Two supports hold up the rear corners of a drone's 2 mm plastic nose cover, one on each side, so 400 go out in a year. Each stands on a level 2 mm deck over a 4 mm screw hole; from there the cover's inner face is met 14.2 mm to the side and 38.1 mm up, where the face looks outward and 27.6 degrees upward and has another 4 mm hole. Cover and instruments weigh about 1.6 kg on four supports, or some 8 N each at 2 g, and crews take the cover off for service.

The screw must enter the sloping cover squarely, or its head would sit on one edge and crack the plastic. So the post rises straight from the deck and then turns.

The upright part is 16 mm across at the foot and tapers to 12 mm at the elbow, 30.7 mm up. A 15 mm ball forms the elbow, and from its centre an 11 mm round arm runs 16 mm along the cover's normal to touch its inner face.

Foot and tip each have a 2.7 mm pilot hole, 13 mm deep, for a 3.5 mm tapping screw. A 13 mm screw passes 2 mm of sheet and bites for 11 mm.

With 8 N to carry, strength is no question. A mould for a bent post with holes in two directions would need a slide, which 400 a year hardly repays, so I have it sintered in PA12. The post is symmetrical about its bend, so one shape fits both sides.

The model, in CadQuery:

```python
"""Shoulder post."""

from math import hypot
import cadquery as cq

arm_z = 935
beam_h = 100
frame_top = arm_z + beam_h / 2
split_z = 990
shell_wall = 2
sheet_t = 2
cheek = cq.Vector(228, -492, split_z)
shoulder = cq.Vector(253, -260, split_z)

# outward normal of the hood facet that the post carries
normal = (shoulder - cheek).cross(cq.Vector(203, -470, 1042) - cheek).normalized()

# A post stands on its base under the elbow, with x toward the screw.
knee_z = 1026 - normal.z * (shell_wall + 16) - (frame_top + sheet_t)
way = cq.Vector(hypot(normal.x, normal.y), 0, normal.z)
knee = cq.Plane(origin=(0, 0, knee_z), xDir=(0, 1, 0), normal=way)

post = (
    cq.Workplane("XZ")
    .polyline([(0, 0), (8, 0), (6, knee_z), (0, knee_z)])
    .close()
    .revolve(360, (0, 0, 0), (0, 1, 0))
)
ball = cq.Workplane("XY").sphere(7.5, direct=(0, -1, 0)).translate((0, 0, knee_z))
rod = cq.Workplane(knee).circle(11 / 2).extrude(16)
post = post.union(ball).union(rod)

# screw holes, 13 deep from the base and from the end of the rod
base_hole = cq.Workplane("XY").circle(2.7 / 2).extrude(13)
rod_hole = cq.Workplane(knee).workplane(offset=16 - 13).circle(2.7 / 2).extrude(13)

result = post.cut(base_hole).cut(rod_hole)
```
